Two uprights of a small camera gimbal need tying together at the rear, so that they stay parallel when the camera is thrown sideways.

- The uprights' seats face each other 28.8 mm apart. Each is a slot 3.0 mm high; an M1.4 screw comes through its middle and reaches up to 2.2 mm into this part.
- Measured from the line between the screws, the camera's tilt axis runs parallel, 15.9 mm ahead and 3.2 mm above. The camera holder sweeps 14.2 mm about it, from 3.9 to 24.6 mm from the motor-side seat.
- A circuit board stands 1.8 mm behind the same line.
- Sideways load: 2 N, acting 8.5 mm above the uprights' feet.
- 1,500 are needed each year.

A plain bar does this, 2.8 mm deep and 28.8 mm long, milled from 6061-T6 and tapped at both ends. It is 2.98 mm high, so it slides into the 3.0 mm slots with 0.02 mm of play and the slots stop it turning.

Its rear face stays 0.4 mm clear of the board. In front, a full-depth bar would pass the swinging holder by less than 0.5 mm, so the front is relieved by 1.1 mm, which makes the gap about 1.5 mm. The relief starts 3.8 mm from each end: the tap drill runs 3.2 mm deep, and in the thinned section the thread would break out of the front.

Even if the bar took the whole sideways moment, the thinned section, 1.7 × 2.98 mm, would see 2 × 8.5 × 6 / (1.7 × 2.98²) = 7 MPa.

CAD program (build123d, mm):

```python
"""Bridge. z runs from the motor-side seat along the line between the screws; x points ahead, y up."""

from build123d import *

LEAD_IN = 0.2  # chamfer at seats and spigots
SCREW_D = 1.4
SCREW_PITCH = 0.3
TAP_DEEP = 2.7  # full thread in blind holes
DRILL_DEEP = 3.2
ARM_X = -20.5
STEP_T = 5.3
BRIDGE_W = 2.8
BRIDGE_H = 3
BRIDGE_FIT = 0.02
BRIDGE_LET_IN = 0.8
BRIDGE_RELIEF, BRIDGE_END = 1.1, 3.8  # in its front, where the cradle sweeps past
IDLE_X = 12.8
LOW = (Align.CENTER, Align.CENTER, Align.MIN)


def hole_at(place, along, d, deep):
    """A blind hole from a point on a face."""
    with BuildPart(Plane(place, z_dir=along), mode=Mode.PRIVATE) as hole:
        Cylinder(d / 2, deep, align=LOW)
    return hole.part


def tapped_at(place, along):
    """A blind M1.4 hole: the thread, and the drill's run beyond it."""
    with BuildPart(mode=Mode.PRIVATE) as hole:
        add(hole_at(place, along, SCREW_D, TAP_DEEP))
        add(hole_at(place, along, SCREW_D - SCREW_PITCH, DRILL_DEEP))
    return hole.part


BRIDGE_X = ARM_X + STEP_T
BRIDGE_L = IDLE_X + BRIDGE_LET_IN - BRIDGE_X
BRIDGE_HOLES = [((0, 0, 0), (0, 0, 1)), ((0, 0, BRIDGE_L), (0, 0, -1))]

with BuildPart() as bridge:
    Box(BRIDGE_W, BRIDGE_H - BRIDGE_FIT, BRIDGE_L, align=LOW)
    chamfer(bridge.edges().filter_by(Axis.X), LEAD_IN)
    with Locations((BRIDGE_W / 2, 0, BRIDGE_L / 2)):
        Box(2 * BRIDGE_RELIEF, BRIDGE_H, BRIDGE_L - 2 * BRIDGE_END, mode=Mode.SUBTRACT)
    add([tapped_at(*hole) for hole in BRIDGE_HOLES], mode=Mode.SUBTRACT)

result = bridge.part
```
